An actuator in a robot's hip is held between a front and a rear ring, and both rings are pulled against the ends of a saddle. Tolerances leave a gap between the actuator's rear shoulder and the rear ring. It is 0.3 to 0.6 mm, measured by caliper at each assembly. Fill it, so that the rings clamp the saddle without straining the actuator.

Datum: the actuator's axis. The shoulder is a flat ring from 92 to 120 mm across, and the rear cover stands up inside it. Ten M4 screws on a 108 mm circle pass through the gap. The joint reacts with 120 N m at peak, and the direction reverses at every step. It is dry, and a lab may reopen it to change the actuator. Yearly need: 200.

The gap differs from one hip to the next, so one thickness won't do. I use four, 0.3 to 0.6 mm in steps of 0.1, each cut from sheet of that thickness. The nearest leaves 0.05 mm at most within the range.

The shape covers the whole shoulder: 92.3 mm inside, to slip over the rear cover, and 120 mm outside. Ten 4.5 mm holes let the screws through and also keep the shim in place. With full contact the clamping force passes straight from ring to actuator round each screw.

Stainless 304 is sold in these gauges, doesn't rust and survives being taken out and put back; plastic film would creep under the screws and let them slacken. Laser cutting needs no tool, which suits four thicknesses that are used in unequal numbers.

The model, in FreeCAD:

```python
"""Cradle shim. Between an actuator and its rear ring. Its grade sets the rings as far apart as the saddle is long"""

import math
import FreeCAD as App
import Part
from FreeCAD import Vector

CLEAR = {3: 3.4, 4: 4.5, 5: 5.5, 8: 9}
BIG_D = 120
BIG_MOUNT_PCD = 108
BIG_MOUNT_N = 10
BIG_WINDOW_D = 92.3
SHIM_T = 0.5


def polar(r, angle):
    return r * math.cos(math.radians(angle)), r * math.sin(math.radians(angle))


def bolt_circle(pcd, count, phase=0):
    return [polar(pcd / 2, phase + 360 * k / count) for k in range(count)]


BIG_MOUNT = bolt_circle(BIG_MOUNT_PCD, BIG_MOUNT_N)


def holes(d, depth, points=((0, 0),), z=0):
    return [Part.makeCylinder(d / 2, depth, Vector(x, y, z - depth)) for x, y in points]


def ring(bore, outside, low, high):
    base = Vector(0, 0, low)
    return Part.makeCylinder(outside / 2, high - low, base).cut(Part.makeCylinder(bore / 2, high - low, base))


thickness = SHIM_T

shim = ring(BIG_WINDOW_D, BIG_D, 0, thickness)
shim = shim.cut(holes(CLEAR[4], thickness, BIG_MOUNT, thickness))

result = shim
Part.show(result)
```
